- Closes the underside of a small steering servo over its circuit board. Datum: middle of the underside, x toward the lead.
- Case above: 40 x 20 mm, corners R1.5, seam at z = 4.7. Its lip, 38.6 x 18.6, reaches down to z = 4.0.
- Four screws at x = ±17.6, y = ±7.6: shank 1.8, head 3.2 x 1.15. They clamp the whole case, and no head may stand proud.
- Board: underside at z = 3.7, x from -18.3 to 17.5, 16.8 wide, its corners cut back to 4.7 mm from the case's outer faces. Its edges are free for support at x = -9.8, 1.5 and 13, outside y = ±7.7. It lies up against the motor's end cap; toward the lead, ribs in the case stop it 0.15 mm higher.
- Lead: three 1.1 mm cores side by side, leaving at +x, z = 2.6. A pull mustn't reach their solder at x = 10.5.
- Soft sleeve round the lead: neck 5.2 wide, 2.8 high, 1.25 long; inner collar 7 wide, 1 thick.
- Dust and damp; 50,000 a year.

The cover has to clamp, support and keep out dust in 4.7 mm of height. Glass-filled nylon, injection moulded, gives all of it in one piece that leaves the mould from the rim. The nylon shrinks onto the core, and upright walls, pillars, posts and rib would drag on it. So every face along the pull leans 0.5 degrees, inside as well as outside: 0.02 mm in 2.8 mm of height. The soft sleeve gives by that much at its foot.

The floor is 1.2 mm and the walls 1.25 mm, which suits the sleeve's neck. A rebate takes the case's lip with 0.05 mm of play a side, so dust meets a step. Corner recesses 1.2 mm deep sink the 1.15 mm heads. The floor rises round them to keep a 1 mm wall, and pillars carry the clamping force up to z = 4.0.

Six small posts end at z = 3.55, 0.15 mm under the board. At x = 14.3 a rib leaves 0.8 mm below the board for the 1.1 mm cores, so it squeezes them by 0.3 mm and takes the pull. If the board rises to the case's ribs, 0.15 mm of that squeeze is left. The end notch is open at the rim, so the sleeve and its soldered lead need no threading. Lower edges are rounded, R2 at the ends and R1.6 along the sides.

The part in CadQuery (millimetres):

```python
"""Bottom cover."""

import math
import cadquery as cq

LENGTH = 40
WIDTH = 20
CORNER_R = 1.5
LOWER_SEAM = 4.7
WALL = 1.2
DRAFT = 0.5  # degrees
SEAM_PLAY = 0.05  # a side, between a lip and its rebate
ROOM_CORNER_R, ROOM_EDGE_R = 0.6, 0.3
SCREW_X = 17.6
SCREW_INSET = LENGTH / 2 - SCREW_X
SCREW_Y = WIDTH / 2 - SCREW_INSET
SCREW_CLEAR_D = 2.1
SCREW_PLACES = [(x, y) for x in (-SCREW_X, SCREW_X) for y in (-SCREW_Y, SCREW_Y)]
LIP_H, LIP_INSET = 0.7, 0.7
CASE_WALL, CASE_PILLAR_R = 1.25, 2  # the side walls, and the pillars round the screws
RIB_T = 1
LEDGE_X = (1.5, 13)
LEDGE_Y = 7.7
END_ROUND_R, SIDE_ROUND_R = 2, 1.6
RECESS, RECESS_DEPTH, RECESS_R = 4.4, 1.2, 2  # for the screw heads
PINCH_X, PINCH_GAP = 14.3, 0.8  # rib that clamps the lead against the board
SHIFT = 0.4
BACKLASH = 0.015
ACETAL_SHIFT = -0.5
WHEEL_BACKLASH = 0.04
MOTOR_PINION, FIRST_WHEEL = (0.3, 10, SHIFT, BACKLASH), (0.3, 50, ACETAL_SHIFT, WHEEL_BACKLASH)
OUTPUT_CENTRES = 10.8
OUTPUT_X = 10
CENTRE_X = OUTPUT_X - OUTPUT_CENTRES
MOTOR_X = CENTRE_X - FIRST_WHEEL[0] * (FIRST_WHEEL[1] + MOTOR_PINION[1]) / 2
EDGE = 0.1  # room a side for the sleeve's collar
BOARD_Z = 3.7
REST_X = (MOTOR_X, *LEDGE_X)  # posts under the board
BOARD_PLAY = 0.15  # to the ribs above and the posts below; the board lies on the motor's end cap
LEAD_Z = 2.6
FLANGE_W = 7
NECK_W, KEEPER_T = 5.2, 1  # the neck sits in the case notch, the keeper behind it
NECK_H = 2 * (LOWER_SEAM - LIP_H - LEAD_Z)


def level(z):
    return cq.Workplane("XY", origin=(0, 0, z))


def drafted(outline, z, height):
    """An extrusion of a level outline whose sides lean in as they leave it."""
    return level(z).placeSketch(outline).extrude(height, taper=DRAFT)


def rounded_rect(length, width, corner_r):
    return cq.Sketch().rect(length, width).vertices().fillet(corner_r)


def case_outline(inset=0):
    return rounded_rect(LENGTH - 2 * inset, WIDTH - 2 * inset, CORNER_R - inset)


def corner_blocks(z, height, reach, corner_r):
    """Four drafted blocks, one on each corner of the case."""
    block = drafted(rounded_rect(2 * reach, 2 * reach, corner_r), z, height)
    return (
        block.translate((LENGTH / 2, WIDTH / 2, 0))
        .mirror("YZ", union=True)
        .mirror("XZ", union=True)
    )


def board_room():
    """The hollow of the bottom cover, with the rebate, the screw holes and the notch for the sleeve."""
    rebate_z = LOWER_SEAM - LIP_H
    # this and all that follows leans, so that the part leaves the mould's core
    outline = rounded_rect(LENGTH - 2 * CASE_WALL, WIDTH - 2 * CASE_WALL, ROOM_CORNER_R)
    room = drafted(outline, rebate_z, WALL - rebate_z).faces("<Z").edges().fillet(ROOM_EDGE_R)
    # pocket for the sleeve's collar
    pocket = (
        level(rebate_z)
        .center(LENGTH / 2 - CASE_WALL - KEEPER_T, 0)
        .rect(2 * KEEPER_T, FLANGE_W + 2 * EDGE)
        .extrude(WALL - rebate_z, taper=DRAFT)
    )
    room = room.union(pocket)
    # floors over the corner recesses, and the pillars on them
    for reach, top in ((RECESS + RIB_T, RECESS_DEPTH + WALL), (SCREW_INSET + CASE_PILLAR_R, rebate_z)):
        room = room.cut(corner_blocks(WALL, top - WALL, reach, reach - SCREW_INSET))
    room = room.union(drafted(case_outline(LIP_INSET - SEAM_PLAY), LOWER_SEAM, -LIP_H))
    # posts under the board
    posts = (
        level(WALL)
        .pushPoints([(x, y) for x in REST_X for y in (-WIDTH / 2, WIDTH / 2)])
        .rect(RIB_T, WIDTH - 2 * LEDGE_Y)
        .extrude(BOARD_Z - BOARD_PLAY - WALL, taper=DRAFT)
    )
    # rib that clamps the lead, and takes a pull off its solder
    rib = (
        level(WALL)
        .center(PINCH_X, 0)
        .rect(WALL, NECK_W)
        .extrude(BOARD_Z - PINCH_GAP - WALL, taper=DRAFT)
        .faces(">Z")
        .edges("|Y")
        .fillet(ROOM_EDGE_R)
    )
    room = room.cut(posts).cut(rib)
    hole_l = rebate_z - RECESS_DEPTH
    lean = math.tan(math.radians(DRAFT))
    holes = (
        level(rebate_z)
        .pushPoints(SCREW_PLACES)
        .circle(SCREW_CLEAR_D / 2 + hole_l * lean)
        .extrude(-hole_l, taper=DRAFT)
    )
    # notch for the sleeve's neck, to size at the rebate
    spread = 2 * LIP_H * lean
    notch = (
        level(LOWER_SEAM)
        .center(LENGTH / 2, 0)
        .rect(2 * CASE_WALL + 2 * ROOM_CORNER_R + spread, NECK_W + spread)
        .extrude(-(LOWER_SEAM - LEAD_Z + NECK_H / 2), taper=DRAFT)
    )
    return room.union(holes).union(notch)


cover = drafted(case_outline(), LOWER_SEAM, -LOWER_SEAM)
# the lower edges are rounded, more at the ends than along the sides
for length, width, edges, radius in (
    (LENGTH, 2 * LENGTH, "|Y", END_ROUND_R),
    (2 * LENGTH, WIDTH, "|X", SIDE_ROUND_R),
):
    side = (
        cq.Workplane("XY")
        .box(length, width, 2 * LOWER_SEAM, centered=(True, True, False))
        .faces("<Z")
        .edges(edges)
        .fillet(radius)
    )
    cover = cover.intersect(side)
cover = cover.cut(corner_blocks(0, RECESS_DEPTH, RECESS, RECESS_R))
cover = cover.cut(board_room())

result = cover
```
